A robotic mower's shell is pressed blind on to four posts and must still shift in a collision. This part links one post to the shell. Datum: post axis, x forward; z = 0 is the flat underside of the post's head.

- Head: 13 mm across, 7.5 mm high, coned to 6 mm on top. Shank: 8 mm. A clip on it ends at z = -7.7.
- The shell moves 7 mm back and 1 mm forward over the post; this part goes with it.
- The shell also slides 3 mm to each side over this part.
- Shell ribs bear down at z = 10. A ring on the shell has a pocket 33.3 x 31 mm with its floor at z = 7.4, and a window 28.2 x 25.9 mm through it, both centred at x = 3.
- It must catch a head 5 mm off centre, hold 17 N upward, and pull off for service.
- Damp and dusty.
- 40,000 a year.

Snapping over a head and letting go again calls for something elastic, and sliding on steel calls for something tough. TPU gives both, and it can be injection moulded, which suits 40,000 a year.

The head sits in a long chamber, so the mount can run 7 mm back and 1 mm forward over it. Below is a throat 8.3 mm wide between two lips 2.5 mm thick. They reach 2.3 mm under the head on each side. Their hold of 17 N, and the force to pull them off, are to be tested.

Under the throat the mouth opens to 16.4 mm. The head's 6 mm tip can enter 5 mm off centre and is guided in.

A flange 33 x 25 mm hangs in the ring's pocket. It fits closely fore and aft and leaves 3 mm at each side for the shell's sideways play. Its 2.5 mm thickness also roofs the chamber and passes loads from the shell to the post. The chamber is open at the rear, where a slide of the mould draws out.

The part in build123d (millimetres):

```python
"""Rubber mount. Snaps over a post's head, which slides fore and aft in it. Its funnel finds the head from 5 aside, and its lips reach 2.3 under it.
Here z = 0 lies 19 below the flat underside of the head, so that underside is at z = 19."""

from math import atan2, cos, radians, tan
from build123d import *

BUMP = (-7, 1)
SOCKET_Z = 29
HEAD_Z, POST_HEAD_D, POST_HEAD_H, HEAD_PLAY = 26.5, 13, 7.5, 0.2
MOUNT_Z, MOUNT_HALF, MOUNT_FLANGE, MOUNT_THROAT, MOUNT_LIP = 12, 9.6, 12.5, 4.15, 2.5


def cut(*shapes):
    add(list(shapes), mode=Mode.SUBTRACT)


def slope(angle):
    return tan(radians(angle))


def outline(corners, inset=0, plane=Plane.XY):
    """A closed outline through (x, y, corner radius), anticlockwise, set in by inset."""
    bends = []
    for before, (x, y, r), after in zip(corners[-1:] + corners[:-1], corners, corners[1:] + corners[:1]):
        here = Vector(x, y)
        a, b = (here - Vector(*before[:2])).normalized(), (Vector(*after[:2]) - here).normalized()
        turn = atan2(a.cross(b).Z, a.dot(b))
        left = Vector(-a.Y - b.Y, a.X + b.X).normalized()
        here += left * (inset / cos(turn / 2))
        radius = max(r - inset * (1 if turn > 0 else -1), 0.4)
        run, bulge = radius * tan(abs(turn) / 2), radius * (1 / cos(turn / 2) - 1) * (1 if turn > 0 else -1)
        bends.append([plane.from_local_coords(p) for p in (here - a * run, here + left * bulge, here + b * run)])
    return Wire([e for bend, following in zip(bends, bends[1:] + bends[:1]) for e in (Edge.make_three_point_arc(*bend), Edge.make_line(bend[2], following[0]))])


def oblong(x0, x1, y0, y1, r):
    return [(x1, y0, r), (x1, y1, r), (x0, y1, r), (x0, y0, r)]


def drafted(corners, root, tip, draft=1, inset=0):
    """A boss or pocket that has this outline at its tip and widens to its root."""
    return Solid.make_loft([outline(corners, inset - abs(tip - root) * slope(draft), Plane.XY.offset(root)), outline(corners, inset, Plane.XY.offset(tip))], True)


def mount_slot(half, r=None):
    """An outline round the post's travel in its mount."""
    return oblong(-BUMP[1] - half, half - BUMP[0], -half, half, r or half - 0.1)


def mount_chamber():
    """The room of the post's head, open at the rear for the mould's slide."""
    r = POST_HEAD_D / 2 + 0.1
    return drafted(oblong(-30, r - BUMP[0], -r, r, r - 0.1), HEAD_Z - POST_HEAD_H - HEAD_PLAY, HEAD_Z, 0)


lip = HEAD_Z - POST_HEAD_H - HEAD_PLAY
room = [(MOUNT_Z, MOUNT_HALF - 1.4), (lip - MOUNT_LIP, MOUNT_THROAT), (lip, MOUNT_THROAT)]
with BuildPart() as mount:
    add([drafted(mount_slot(MOUNT_HALF, 6), HEAD_Z, MOUNT_Z), drafted(mount_slot(MOUNT_FLANGE, 1), HEAD_Z, SOCKET_Z, 0)])
    cut(Solid.make_loft([outline(mount_slot(half), 0, Plane.XY.offset(z)) for z, half in room], True), mount_chamber())

result = mount.part
```
